- Carries torque between a shaft and a duplex roller chain inside a robot arm. The same piece serves at both ends of the chain, one to one. 80 a year.
- Chain: 12B-2, pitch 19.05 mm, rollers 12.07 mm, rows 19.46 mm apart, 11.7 mm clear between plates, breaking load 57.8 kN.
- Both shafts are hexagons 41 mm across flats, and hollow or highly loaded, so they can't be cut into.
- Datum: the chain's middle plane. The space along the shaft runs from 15 mm on one side to 22 mm on the other, between a stop and a shoulder.
- The arm's inside leaves 70 mm around the axis.
- Torque up to 950 N m, in both directions, slow.

At 950 N m the chain's pull depends on the tooth count, so I want a large wheel that still leaves room round the chain. Eighteen teeth give a pin radius of 54.9 mm: 17.3 kN, less than a third of the chain's breaking load. The chain's plates then reach 63 mm from the axis and clear the arm by 7 mm.

The hexagon is broached right through, so torque passes on six flats with no key. The body fills the space from −15 to +22 mm; the stop and shoulder then hold it in line with the chain. A 57 mm hub on the long side leaves almost 5 mm outside the hexagon's corners.

Each row of teeth is 10.5 mm wide, with about 0.6 mm to the plates on either side. The blank is turned from 42CrMo4 for the tooth and corner pressure, and the teeth are milled.

The model, in CadQuery:

```python
"""Elbow sprocket."""

import math
import cadquery as cq

PITCH = 19.05
ROLLER_D = 12.07
ROW = 9.73
ELBOW_TEETH = 18
DRIVE_HEX = 41


def pin_radius(teeth):
    return PITCH / 2 / math.sin(math.pi / teeth)


def chain_teeth(profile, teeth):
    """Sprocket teeth for the 12B chain, one of them on +x."""
    seat, flank, r = ROLLER_D / 2 + 0.2, math.radians(25), pin_radius(teeth)
    apex = seat / math.sin(flank)
    mouth = (apex + 4.5) * math.tan(flank)
    # where the roller seat runs into the flanks
    u, v = r - seat * math.sin(flank), seat * math.cos(flank)
    for k in range(teeth):
        turn = math.radians((k + 0.5) * 360 / teeth)
        c, s = math.cos(turn), math.sin(turn)
        gap = [(r + 4.5, -mouth), (u, -v), (r - seat, 0), (u, v), (r + 4.5, mouth)]
        tip, start, bottom, end, next_tip = [(x * c - y * s, x * s + y * c) for x, y in gap]
        profile = profile.lineTo(*tip) if k else profile.moveTo(*tip)
        profile = profile.lineTo(*start).threePointArc(bottom, end).lineTo(*next_tip)
    return profile.close()


sprocket = cq.Workplane("XY", origin=(0, 0, -15)).circle(88 / 2).extrude(30)
for row in (-ROW, ROW):
    plane = cq.Workplane("XY", origin=(0, 0, row - 5.27))
    sprocket = sprocket.union(chain_teeth(plane, ELBOW_TEETH).extrude(2 * 5.27))
sprocket = sprocket.union(cq.Workplane("XY", origin=(0, 0, 15)).circle(57 / 2).extrude(7))
sprocket = sprocket.cut(
    cq.Workplane("XY", origin=(0, 0, -15)).polygon(6, DRIVE_HEX / math.cos(math.pi / 6)).extrude(37)
)

result = sprocket
```
